Each component block of our circuit kit needs an underside that covers its soldering. Place the origin midway between the block's two studs, heights from the underside of its sockets. The sockets stand at (±28, 0): 10.4 across up to 2.6, then a neck 4.7 across up to 4.5. Solder tags lie from 4.5 to 5.0, and leads reach down to 3.5. A face plate, 69.6 x 20.6 with round ends, fills 5.0 to 6.3 and must sit flush. Studs riveted through plate, tags and sockets hold the stack together. Below the middle there may be a peg 3.9 across and 3.5 high, and elsewhere lock heads 1.2 high. Blocks may stand side by side at 28 mm. Children press with up to 100 N. We need 500,000 a year.

Half a million shallow boxes a year with steps and seats call for injection moulding. ABS is tough enough to be pressed and dropped.

The outside is 72 × 23 mm with round ends, so neighbours at 28 mm keep a 5 mm gap for fingers. The underside is at 1.4, which clears the lock heads by 0.2.

At the top, a pocket 0.25 mm larger than the face plate has its ledge at 5.0, so the plate ends flush. Below it the box is open for tags and leads, down to a 1.2 mm floor.

Round each socket the floor steps up to 3.8. The socket's skirt bears on this 1.2 mm step from below, and its neck passes through a 5 mm hole. Riveting thus clamps the tray without screws or glue. A third 5 mm hole in the middle gives the peg room.

CAD program (CadQuery, mm):

```python
"""Tray."""

import cadquery as cq

GRID = 28
TOP = 6.3
PLATE = 4.8
STRIP_T = 0.3
STRIP_Z = PLATE - STRIP_T
SOCKET_D = 10.4
SOCKET_RIM = 2.6
TOWER_HOLE = 5
BLOCK_L, BLOCK_W, BLOCK_FOOT, BLOCK_WALL = 72, 23, 1.4, 1.2
BLOCK_R = BLOCK_WALL / 2  # inside corners
TAG_T = 0.5
FACE_Z = STRIP_Z + TAG_T


def pad(length, width, start, end, draft):
    """Extrudes a slot from height start down to end, narrowing by the draft."""
    plane = cq.Plane(origin=(0, 0, start), xDir=(1, 0, 0), normal=(0, 0, -1))
    return cq.Workplane(plane).slot2D(length, width).extrude(start - end, taper=draft)


def rod(places, start, end, d):
    return (
        cq.Workplane("XY", origin=(0, 0, start))
        .pushPoints(places)
        .circle(d / 2)
        .extrude(end - start)
    )


BLOCK_STUDS = [(-GRID, 0), (GRID, 0)]
FACE_L, FACE_W = BLOCK_L - 2 * BLOCK_WALL, BLOCK_W - 2 * BLOCK_WALL

floor = BLOCK_FOOT + BLOCK_WALL

# ledge, socket seats and room for a peg
pocket = pad(FACE_L - 1, FACE_W - 1, FACE_Z, floor, 1).faces("<Z").edges().fillet(BLOCK_R)

result = (
    pad(BLOCK_L, BLOCK_W, TOP, BLOCK_FOOT, 1)
    .faces("<Z")
    .edges()
    .fillet(0.6)
    .cut(pad(FACE_L + 0.25, FACE_W + 0.25, TOP, FACE_Z, 1))
    .cut(pocket)
    .union(rod(BLOCK_STUDS, floor, SOCKET_RIM + BLOCK_WALL, SOCKET_D + 2.4))
    .cut(rod(BLOCK_STUDS, BLOCK_FOOT, SOCKET_RIM, SOCKET_D + 0.3))
    .cut(rod([*BLOCK_STUDS, (0, 0)], BLOCK_FOOT, PLATE, TOWER_HOLE))
)
```
